Inside a robot's forearm, a shaft carries up to 70 N m at about 1,400 rpm from a wheel at the rear to a mitre gear at the front, through a turning tube with a 25 mm bore. From its rear end, the 20 mm seats are: ball bearing 3 to 15 mm, wheel 15 to 35, locating ball bearing 649 to 656, needle bearing without inner ring 711 to 727, a 1 mm shim from 732, and mitre gear 733 to 751; two lip seals ride on it at about 215 and 662 mm. Both gears are pressed on and clocked by 6 × 6 × 16 keys, 1,000 shafts are made a year, and the shop's lathes end at 400 mm.

Every seat is 20 mm, and at 751 mm the shaft is too long for the lathes. So I saw it from hardened and ground 20 mm bar. The needles and seal lips can run on its skin as bought, and 2.5 mm stay free all round inside the tube.

With one diameter there are no shoulders. Five grooves, 19 mm across and 1.3 mm wide, take standard circlips instead: behind the rear bearing, ahead of the wheel, on both sides of the locating bearing, and behind the mitre gear's shim. All five lie within 104 mm of an end, so they are turned with the rest of the shaft in the lathe's hollow spindle.

In a groove, 70 N m gives 16 × 70,000 / (π × 19³) = 52 MPa of shear. Between the gears the shaft winds up by about 2.3° at that torque.

Two closed keyways, 3.5 mm deep, are milled on the same side, centred 25 mm from the rear and 9.5 mm from the front. The ends are chamfered so that bearings and gears start easily.

The model, in FreeCAD:

```python
"""Twist shaft."""

import FreeCAD as App
import Part
from FreeCAD import Vector

FOREARM_L = 1225  # elbow to wrist centre

SHIM_RING_T = 1
SHAFT_D = 20
KEY_W, KEY_L, KEY_SUNK = 6, 16, 3.5  # DIN 6885
KEYWAY_W = KEY_W - 0.02  # P9 in the shaft
TWIST_WHEEL_LENGTH = 20
TRANSFER_GEAR_D = 2.5 * 28
BEARINGS = {  # bore, outside, width, over the inner ring
    "6804": (20, 32, 7, 23.8), "6004": (20, 42, 12, 27), "6008": (40, 68, 15, 50)}
FLOAT = 1  # room on each side of a bearing that does not locate its shaft
CASE_X, ROLL_FACE_X = 240, 435  # the wrist motors' face, the forearm's root
CASE_WALL = 18
CROSS_X = -3 * TRANSFER_GEAR_D  # where the long shafts' mitre gears meet


def turn(profile, z=0):
    """A profile of (radius, height) corners, revolved about the z axis."""
    points = [Vector(r, 0, z + h) for r, h in profile]
    face = Part.Face(Part.makePolygon(points + points[:1]))
    return face.revolve(Vector(0, 0, 0), Vector(0, 0, 1), 360)


MITRE_X = FOREARM_L + CROSS_X  # from the elbow
SMALL_MITRE, LARGE_MITRE = (2.5, 22, 11, 20, 38, 36), (3, 32, 14, 40, 62, 50)  # module, teeth, face, front and back from the apex, hub
TUBE_BEARING_W = BEARINGS["6008"][2]
TIP_BEARING_Z = MITRE_X - LARGE_MITRE[4] - SHIM_RING_T - TUBE_BEARING_W - ROLL_FACE_X
ROOT_SEAL_Z = 28


def keyway(d, z):
    """The cutter of a closed keyway on the +x side of a shaft along z."""
    x = d / 2 - KEY_SUNK
    r = KEYWAY_W / 2
    a = (KEY_L + 0.2) / 2 - r
    slot = Part.Wire([
        Part.LineSegment(Vector(x, -r, z - a), Vector(x, -r, z + a)).toShape(),
        Part.Arc(Vector(x, -r, z + a), Vector(x, 0, z + a + r), Vector(x, r, z + a)).toShape(),
        Part.LineSegment(Vector(x, r, z + a), Vector(x, r, z - a)).toShape(),
        Part.Arc(Vector(x, r, z - a), Vector(x, 0, z - a - r), Vector(x, -r, z - a)).toShape(),
    ])
    return Part.Face(slot).extrude(Vector(KEY_SUNK + 1, 0, 0))


TWIST_WHEEL_X, BEND_WHEEL_X = CASE_X + CASE_WALL + FLOAT + TWIST_WHEEL_LENGTH, CASE_X + 43  # the faces that look to each other
TWIST_SHAFT_X, BEND_TUBE_X = (CASE_X + 4, MITRE_X - SMALL_MITRE[3]), (BEND_WHEEL_X - 1, MITRE_X - LARGE_MITRE[3] - 2)
TWIST_SHAFT_L = TWIST_SHAFT_X[1] - TWIST_SHAFT_X[0]
CLIP_D, CLIP_T, CLIP_GROOVE = 19, 1.2, 1.3  # DIN 471 for a 20 shaft
TUBE_ROOT, TUBE_TIP = (ROLL_FACE_X + x - BEND_TUBE_X[0] for x in (FLOAT, TIP_BEARING_Z))  # where the tube's own two bearings begin, from the tube's rear end
MIDDLE_Z = (TUBE_ROOT + ROOT_SEAL_Z, TUBE_TIP - 46)  # the ends of the middle one of the tube's three pieces, from the tube's rear end
THRUST_RING = (28, 2)  # bore and thickness of a ring in the tube, close behind this shaft's locating bearing
THRUST_Z, THRUST_W = MIDDLE_Z[1] + THRUST_RING[1], BEARINGS["6804"][2]
REAR_BEARING_X = TWIST_WHEEL_X - TWIST_WHEEL_LENGTH - BEARINGS["6004"][2]
THRUST_X = (BEND_TUBE_X[0] + THRUST_Z, BEND_TUBE_X[0] + THRUST_Z + THRUST_W)
TWIST_GROOVES = [(CLIP_D, x - TWIST_SHAFT_X[0], CLIP_GROOVE) for x in (
    REAR_BEARING_X - CLIP_GROOVE, TWIST_WHEEL_X, THRUST_X[0] - CLIP_T, THRUST_X[1] + CLIP_T - CLIP_GROOVE,
    MITRE_X - SMALL_MITRE[4] - SHIM_RING_T - CLIP_GROOVE)]
TWIST_SHAFT = [(SHAFT_D / 2 - 0.3, 0), (SHAFT_D / 2, 0.5), (SHAFT_D / 2, TWIST_SHAFT_L - 1), (SHAFT_D / 2 - 0.5, TWIST_SHAFT_L)]
KEYWAY_HEIGHTS = (TWIST_WHEEL_X - TWIST_WHEEL_LENGTH / 2 - TWIST_SHAFT_X[0], TWIST_SHAFT_L - 9.5)

shaft = turn(TWIST_SHAFT + [(0, TWIST_SHAFT_L), (0, 0)])
for z in KEYWAY_HEIGHTS:
    shaft = shaft.cut(keyway(SHAFT_D, z))
for d, z, width in TWIST_GROOVES:
    shaft = shaft.cut(turn([(d / 2, 0), (d, 0), (d, width), (d / 2, width)], z))

result = shaft
Part.show(result)
```
